In the nose of a camera drone, a small pilot's camera is held between two side pieces. This is the right one. Datum: axis of the right standoff at floor level, x right, y forward, z up.

- The standoff is 5 mm across and 35 mm long, between a floor and a ceiling plate. The piece goes over it before the ceiling is fitted.
- It must not turn on the standoff. The floor has a conical dimple, 2.6 mm across and 1.3 mm deep, at (-7, 0.2).
- The camera's side face is at x = -12. One M2 screw is its pivot, at y = 11.8, z = 20; a second sits 5.5 mm below it and must allow at least 45° of tilt.
- Screw heads are reached from the right.
- The camera weighs about 15 g, so 0.6 N at 4 g.
- Used outdoors, up to 40 °C. 200 a year.

With 0.6 N to carry, stiffness matters little. The shape has a bore, a key and a curved slot, and 200 a year do not pay for a mould, so it is printed in PETG.

A 5.2 mm bore slides over the standoff by hand, with a chamfer at its foot. The body is 35.05 mm tall, 0.05 more than the standoff, so the two plates nip it. A print can vary by 0.1 mm or more over this height, so the printer's scale is set from a first print until the piece stands 0.05 to 0.2 mm taller than its standoff; one shorter than the standoff is not nipped. A conical pip, 0.9 mm high, drops into the floor's dimple 7 mm from the bore's axis and sets the angle.

From the bore a web runs to the camera's side and ends 18 mm ahead of the standoff. Its height falls along two arcs to 10 mm at the tip. A recess on the outside takes the screw heads and leaves 2 mm of wall under them. The pivot hole is 2.2 mm, and a slot of the same width follows a 5.5 mm radius through 60°. An M2 cap head, 3.8 mm across, meets the front wall of the recess some 4° before the slot ends, which leaves about 55° of tilt for the 45° asked.

The part in build123d (millimetres):

```python
"""Right cheek."""

from build123d import *

M2_CLEAR = 2.2
BAY_H = 35
STANDOFF_X = 22
STANDOFF_D, STANDOFF_EAR = 5, 4
CHEEK_BORE, CHEEK_LEAD = STANDOFF_D + 0.2, 0.4  # slides over its standoff by hand
CHEEK_H = BAY_H + 0.05  # a little taller than the standoff, so that the plates nip it
PIP_X = -7
PIP_Y = 0.2
PIP_D = 2.4
PIP_H = 0.9
PILOT_W = 20  # micro FPV camera, M2 side screws
CHEEK_IN = PILOT_W / 2 - STANDOFF_X
CHEEK_TIP, CHEEK_TIP_T, CHEEK_NOSE_H, CHEEK_SQUARE, CHEEK_CURVE, CHEEK_WALL = 18, 2.8, 10, 3.2, 30, 2
CHEEK_PLAN = [(CHEEK_IN, 0.5), (-1, -3), (3.2, 2), (CHEEK_IN + CHEEK_TIP_T, CHEEK_TIP), (CHEEK_IN, CHEEK_TIP)]
RECESS_Y, RECESS_Z, RECESS_L, RECESS_H, RECESS_R, RECESS_FLARE = 12.3, 17.2, 9.2, 10, 0.6, 6
PILOT_Y, PILOT_Z, PILOT_ARC_R, PILOT_ARC_FROM, PILOT_ARC = 11.8, 20, 5.5, -110, 60
BASE = (Align.CENTER, Align.CENTER, Align.MIN)


def under(points, z=0):
    """Places for holes that enter from below."""
    return [Pos(x, y, z) * Rot(180, 0, 0) for x, y in points]


low, high = (CHEEK_H - CHEEK_NOSE_H) / 2, (CHEEK_H + CHEEK_NOSE_H) / 2
with BuildPart() as cheek:
    with BuildSketch():
        Polygon(*CHEEK_PLAN, align=None)
    extrude(amount=CHEEK_H)
    with BuildSketch(Plane.YZ):
        with BuildLine():
            Polyline((CHEEK_SQUARE, CHEEK_H), (-STANDOFF_EAR, CHEEK_H), (-STANDOFF_EAR, 0), (CHEEK_SQUARE, 0))
            RadiusArc((CHEEK_SQUARE, 0), (CHEEK_TIP, low), -CHEEK_CURVE)
            Line((CHEEK_TIP, low), (CHEEK_TIP, high))
            RadiusArc((CHEEK_TIP, high), (CHEEK_SQUARE, CHEEK_H), -CHEEK_CURVE)
        make_face()
    extrude(amount=STANDOFF_X, both=True, mode=Mode.INTERSECT)
    Cylinder(STANDOFF_EAR, CHEEK_H, align=BASE)
    with Locations(*under([(0, 0)])):
        CounterSinkHole(CHEEK_BORE / 2, CHEEK_BORE / 2 + CHEEK_LEAD, counter_sink_angle=90)
    with Locations(*under([(PIP_X, PIP_Y)])):
        Cone(PIP_D / 2, PIP_D / 2 - PIP_H, PIP_H, align=BASE)
    with BuildSketch(Plane.YZ.offset(CHEEK_IN + CHEEK_WALL)):  # recess for the camera's screw heads
        with Locations((RECESS_Y, RECESS_Z)):
            RectangleRounded(RECESS_L, RECESS_H, RECESS_R)
    extrude(amount=-CHEEK_IN, taper=-RECESS_FLARE, mode=Mode.SUBTRACT)
    with BuildSketch(Plane.YZ.offset(CHEEK_IN)):  # the camera's pivot hole and tilt slot
        with Locations((PILOT_Y, PILOT_Z)):
            Circle(M2_CLEAR / 2)
        with BuildLine(mode=Mode.PRIVATE) as swing:
            CenterArc((PILOT_Y, PILOT_Z), PILOT_ARC_R, PILOT_ARC_FROM, PILOT_ARC)
        SlotArc(swing.edge(), M2_CLEAR)
    extrude(amount=CHEEK_WALL, mode=Mode.SUBTRACT)

result = cheek.part
```
